This part closes the bottom of a welded nitrogen cabinet's chamber.

- It fits between four upright stainless walls that leave 897.6 mm from side to side and 550.8 mm from front to back. Their lower edges are level; call that height 0.
- The chamber's floor surface lies at +18 mm.
- The joints to all four walls must be gas-tight. Those to the side walls must be reachable from outside for dressing.
- Two cross beams, 80 mm wide, lie under it between heights 0 and its underside. Each brings up 1,800 N from a castor near either end, which has to reach the side walls.
- The top is wiped clean and meets dry nitrogen; no paint.
- 300 a year.

A flat plate would meet the walls on a thin edge inside the chamber, where a seam is hard to dress. I fold a shallow tray and turn it over: its top is the smooth chamber floor, and four flanges point down, away from the gas.

The flanges are 18 mm deep, so they end level with the walls' lower edges. The seams to the side walls then lie on an outer edge. The two side flanges also give the cross beams something upright to join, and so lead the castors' load into the walls.

It is 304 sheet of 1.21 mm, laser-cut and folded with an inside radius of one thickness. The corners are relieved for bending, so they must be welded shut afterwards to hold gas.

The part in CadQuery (millimetres):

```python
"""Floor, drawn upside down: the chamber's floor surface lies at z = 0, and the flanges end at z = 18, which is the brief's height 0."""

import cadquery as cq

W = 900
D = 600
T = 1.21
FLANGE = 18
RAIL = 30
INNER = W / 2 - T
FRAME_Y, BACK_Y = RAIL + T, D - FLANGE  # the chamber's front and rear faces


def channel(plane, width, depth, length, t=T):
    """A channel on its back."""
    x, bend = width / 2, 2 * t
    return (
        cq.Workplane(plane)
        .moveTo(-x, depth)
        .lineTo(-x, bend)
        .tangentArcPoint((bend, -bend))
        .lineTo(x - bend, 0)
        .tangentArcPoint((bend, bend))
        .lineTo(x, depth)
        .lineTo(x - t, depth)
        .lineTo(x - t, bend)
        .tangentArcPoint((-t, -t))
        .lineTo(-x + bend, t)
        .tangentArcPoint((-t, t))
        .lineTo(-x + t, depth)
        .close()
        .extrude(length / 2, both=True)
    )


def flanges(plane, width, depth, length, t=T):
    """The two upright legs of a channel, above its bends."""
    x, bend = (width - t) / 2, 2 * t
    y = (depth + bend) / 2
    return (
        cq.Workplane(plane)
        .pushPoints([(-x, y), (x, y)])
        .rect(t, depth - bend)
        .extrude(length / 2, both=True)
    )


width = 2 * INNER
height = BACK_Y - FRAME_Y
depth = FLANGE
t = T

bend = 2 * t
result = (
    channel("YZ", height, depth, width - 2 * bend)
    .union(flanges("YZ", height, depth, width - 2 * (t + 0.2)))
    .union(channel("XZ", width, depth, height - 2 * bend))
    .union(flanges("XZ", width, depth, height - 2 * (t + 0.2)))
)
```
